A robot charges through two brass strips in the rear of its steel shell. They need an insulating carrier; 200 a year.

Datum: the middle of the shell's inner face there, positive outward. The shell is 1.5 mm thick, with a window 85 x 37 mm, corners R6.5, and two 4.5 mm holes at 50 mm to each side for M4 x 12 screws from outside. The strips are 72 x 10 x 3 mm with round ends, level, 9 mm above and below the middle. Their faces must stand at +2.5, so that the dock's springs touch them before the shell. Each has two M3 studs, 48 mm apart, pointing inward, with nuts and cable lugs behind. They carry 5 A at 24 V, and the dock pushes on them at every visit.

The carrier must insulate, take a push inward and fill the window neatly. I mill it from acetal plate, which insulates, cuts cleanly and takes a thread.

Its body, 116 x 48 x 12 mm, lies behind the shell. On it an 84 x 36 mm pad fills the window with 0.5 mm all round and ends flush with the shell's outer face at +1.5. The strips lie in beds 2 mm deep, so their faces stand at +2.5, 1 mm proud. The beds have 0.4 mm of play and round ends that an end mill leaves by itself. Between them 7.6 mm of acetal remains.

The dock's push goes from the strips into the bed floors, and from there through two M4 screws into the shell. These have 10.5 mm of thread in the block, which suits a soft material. The studs pass through 3.4 mm holes.

The part in OpenSCAD (millimetres):

```openscad
// Contact block. Insulates the charging contacts; z = 0 lies against the inside of the shell.

$fn = 96;

SHEET = 1.5;
CLEAR_3 = 3.4;  // ISO 273 medium
BLOCK = [116, 48, 12];
BLOCK_PAD = [84, 36];
BLOCK_SCREW_PITCH = 100;
CONTACT = [72, 10, 3];
CONTACT_SUNK = 2;
CONTACT_PITCH = 18;
CONTACT_STUD_PITCH = 48;
BLOCK_R = 4;
PAD_R = 6;
CONTACT_BED = [CONTACT[0] + 0.4, CONTACT[1] + 0.4];
eps = 0.01;

// The four corners of a hole pattern.
function grid(centre, pitch) =
    [for (sx = [-1, 1], sy = [-1, 1]) [centre[0] + sx * pitch[0] / 2, centre[1] + sy * pitch[1] / 2]];

CONTACT_STUDS = grid([0, 0], [CONTACT_STUD_PITCH, CONTACT_PITCH]);

module rounded_rectangle(size, r) {
    offset(r = r)
        square([size[0] - 2 * r, size[1] - 2 * r], center = true);
}

module slot(size) {
    hull()
        for (sx = [-1, 1])
            translate([sx * (size[0] - size[1]) / 2, 0])
                circle(d = size[1]);
}

module through_hole(d) {
    translate([0, 0, -BLOCK[2] - eps])
        cylinder(d = d, h = BLOCK[2] + SHEET + 2 * eps);
}

difference() {
    union() {
        translate([0, 0, -BLOCK[2]])
            linear_extrude(height = BLOCK[2])
                rounded_rectangle(BLOCK, BLOCK_R);
        translate([0, 0, -eps])
            linear_extrude(height = SHEET + eps)
                rounded_rectangle(BLOCK_PAD, PAD_R);
    }

    for (sy = [-1, 1])
        translate([0, sy * CONTACT_PITCH / 2, SHEET - CONTACT_SUNK])
            linear_extrude(height = CONTACT_SUNK + eps)
                slot(CONTACT_BED);

    for (p = CONTACT_STUDS)
        translate(p)
            through_hole(CLEAR_3);

    for (sx = [-1, 1])
        translate([sx * BLOCK_SCREW_PITCH / 2, 0])
            through_hole(4);
}
```
